The servo units behind a simulator's control stick have no brakes, so something must end the stick's travel in pitch and in roll.

- The stick turns about a point 152 above a steel tray. Its tail carries a 30 mm polyurethane ball, centred 135 below that point.
- Travel is to end at 15° each way, in both directions independently, so that full pitch and full roll can be held together.
- The tray has four M6 threads, 96 sideways by 124 fore and aft, centred under the stick.
- A servo unit's flange begins 108 to one side of that centre; a frame tube lies 90 in front of it.
- Ball force on the part: 2.3 kN, level.
- Closed deck, indoors. Need: 20 a year.

Independent limits in two directions call for a square opening; a round one would cut off the corners. At 15° the ball's centre has moved 135 x sin 15° = 34.9, so the opening is 2 x 34.9 + 30 = 99.9 wide. Its corners have a radius of 12, smaller than the ball's 15, so the ball still touches both walls there.

In a corner the ball's centre climbs to 26 above the tray. The frame is 28 high and keeps it within the wall.

It is milled from 6061 plate, 120 x 140 outside. The front and rear walls are 20 thick and take the M6 screws. The side walls are 10. With 2.3 kN at mid-span and ends held by the thick walls, a side wall sees 2,300 x 100 / 8 / 472 mm³ = 61 MPa.

The part in CadQuery (millimetres):

```python
"""Stop gate. Its four walls end the stick's travel in pitch and roll."""

import math
import cadquery as cq

CYCLIC_THROW = 15
STOP_BALL_D = 30
STOP_BALL_ARM = 135
GATE_X, GATE_Y, GATE_H, GATE_PITCH = 120, 140, 28, (96, 124)
CLEAR = {3: 3.4, 4: 4.5, 5: 5.5, 6: 6.6, 8: 9, 10: 11}


def sin(a):
    return math.sin(math.radians(a))


def rounded_box(dx, dy, height, r):
    return cq.Workplane("XY").rect(dx, dy).extrude(height).edges("|Z").fillet(r)


GATE_WAY = 2 * STOP_BALL_ARM * sin(CYCLIC_THROW) + STOP_BALL_D
window = rounded_box(GATE_WAY, GATE_WAY, GATE_H, 12)

result = (
    rounded_box(GATE_X, GATE_Y, GATE_H, 6)
    .cut(window)
    .faces(">Z")
    .workplane(origin=(0, 0, GATE_H))
    .rarray(*GATE_PITCH, 2, 2)
    .hole(CLEAR[6])
)
```
